- Two of these close round the mouth of a telescopic boom's outer tube. They stiffen it and hold the four sliding pads.
- Outer tube: 90 square, wall 5, outside corner radius 10, with normal mill tolerance.
- Datum: the tube's end, forward positive, and the tube's axis.
- Each pad has a head 56 wide that lies from 0 to +16, just ahead of the tube's end. Its sliding face is 35.2 from the axis.
- Two M6 × 10 screws hold each pad, at +8 and 20 to each side of the middle. They must not come through to the sliding face.
- Load: up to about 14 kN on one pad, pressing outward.
- Outdoors, dusty. 300 a year.

A closed ring would have to fit a tube that varies from bar to bar. Two angles can be clamped tight on any tube, then welded to it and to each other at the open corners. That is why this piece is an angle with two equal legs.

Legs of 95 mm outside would be too long for that. Their ends just touch on a tube of exactly 90 mm; on one that is 1% under size they meet first, and leave a gap of up to 0.9 mm under a leg. So each leg is 1.5 mm shorter: 93.5 mm outside. At the open corners that leaves 0.6 mm on the smallest tube and 2.4 mm on the largest, which the weld fills.

I bend it from 5 mm S355, 50 mm long. An inside radius of 10 mm would match the tube's nominal corner, but the mill may deliver that corner as sharp as 8 mm, and the bend would then hold both legs 0.6 mm off the tube. The inside radius is therefore 8 mm, so that both legs lie flat on every tube. S355 takes so tight a bend best across its rolling direction, so the blank's long side lies along it. Of the length, 30 mm sit on the tube for the weld and 20 mm stand out past its end, covering the 16 mm pad heads.

Each leg has two M6 threads at +8 mm, 20 mm either side of the middle. The 5 mm wall gives them five turns. A 10 mm screw then reaches 4.5 mm into the pad's head and ends 4.8 mm short of the sliding face. The pads can be changed from outside.

The model, in CadQuery:

```python
"""Boom band. One of two angles, which are clamped on the tube, and welded to it and at their open corners.
The tube's axis is at x = y = 0. z points forward from the band's rear edge, and the tube's end is at z = 30."""

import cadquery as cq

BOOM_W = 90
BOOM_FRONT = 830
BAND_WALL, BAND_L, BAND_LIP = 5, 50, 20  # the band stands out beyond the tube, and holds the front pads' heads
BAND_BEND, BAND_GAP = 8, 1.5  # inside radius, for the sharpest tube corner; gap at the open corners, so that the angles close on the smallest tube
TUBE_END = BOOM_FRONT - BAND_LIP
PAD_SCREWS = 20
PAD_HEAD = 16
SIDES = (-1, 1)  # right, left

PAD_SCREWS_AT = TUBE_END + PAD_HEAD / 2
BAND_IN = BOOM_W / 2
BAND_OUT = BAND_IN + BAND_WALL
BAND_EDGE = BAND_GAP - BOOM_W / 2
BEND_IN, BEND_OUT = BAND_IN - BAND_BEND, BAND_OUT - BAND_BEND - BAND_WALL  # where the bend's arcs start

band = (
    cq.Workplane("XY")
    .moveTo(BAND_EDGE, BAND_OUT)
    .lineTo(BEND_OUT, BAND_OUT)
    .tangentArcPoint((BAND_OUT, BEND_OUT), relative=False)
    .lineTo(BAND_OUT, BAND_EDGE)
    .lineTo(BAND_IN, BAND_EDGE)
    .lineTo(BAND_IN, BEND_IN)
    .tangentArcPoint((BEND_IN, BAND_IN), relative=False)
    .lineTo(BAND_EDGE, BAND_IN)
    .close()
    .extrude(BAND_L)
)

band_screws = [(s * PAD_SCREWS, PAD_SCREWS_AT - BOOM_FRONT + BAND_L) for s in SIDES]
band = band.cut(
    cq.Workplane("YZ", origin=(BAND_OUT, 0, 0)).pushPoints(band_screws).circle(6 / 2).extrude(-BAND_WALL)
).cut(
    cq.Workplane("XZ", origin=(0, BAND_OUT, 0)).pushPoints(band_screws).circle(6 / 2).extrude(BAND_WALL)
)

result = band
```
